- Pivot of a hand lever that draws a plug-in power supply into its bay. The lever swings 65 degrees and must stay where it is left.
- Datum: outer face of the steel sheet that carries the pivot. The sheet is 1 mm thick, with a 3.6 mm hole.
- Lever: 2 mm steel, outer face 2.6 mm from the datum. Its hole is 5.2 mm, countersunk at 90 degrees to 7.4 mm on the outer face.
- A wave washer, bore 5.3 mm and 0.5 mm thick, sits between sheet and lever.
- Nothing may stand beyond the lever's outer face, which slides along the bay.
- Worst load: a careless pull puts about 500 N across the pivot, at the middle of the lever's thickness.
- 30,000 a year, indoors.

The lever has to turn freely after the rivet is set, so the rivet needs a shoulder. Its 5 mm shank, 2.6 mm long with the head, seats on the sheet; setting the tail squeezes the sheet only. That leaves 0.6 mm beside the 2 mm lever for the wave washer, whose friction holds the lever in place.

The head is 6.8 mm across with a 45 degree cone, and lies flush in the countersink. The tail is 3.5 mm, riveted over to 5 mm behind the sheet.

500 N shears the tail at 500 / 9.6 = 52 MPa. Acting 1.6 mm out, it bends it at 800 / 4.2 = 190 MPa, if the shoulder gives no help. Cold-headed C10C steel bears that and is still ductile enough to rivet. Heading suits the plain stepped shape with its modest head. It is nickel-plated before it is set.

The model, in FreeCAD:

```python
"""Pivot rivet."""

import FreeCAD as App
import Part
from FreeCAD import Vector

W = 106.5
T = 1
CHEEK_X = 103.9
PIVOT_D = 5
RIVET_TAIL = 3.5


def rivet_profile(formed=True):
    """(r, z) from the flush head down; z = 0 is the shoulder."""
    r, tail, high, head = PIVOT_D / 2, RIVET_TAIL / 2, W - CHEEK_X, 2.5
    end = [(tail, -T), (head, -T), (head, -T - 1), (0, -T - 1)] if formed else [(x, -T - (head / tail) ** 2) for x in (tail, 0)]
    return [(0, high), (r + 0.9, high), (r + 0.9, high - 0.3), (r, high - 1.2), (r, 0), (tail, 0), *end]


points = [Vector(r, 0, z) for r, z in rivet_profile()]

profile = Part.Face(Part.makePolygon(points + points[:1]))
result = profile.revolve(Vector(0, 0, 0), Vector(0, 0, 1), 360)
Part.show(result)
```
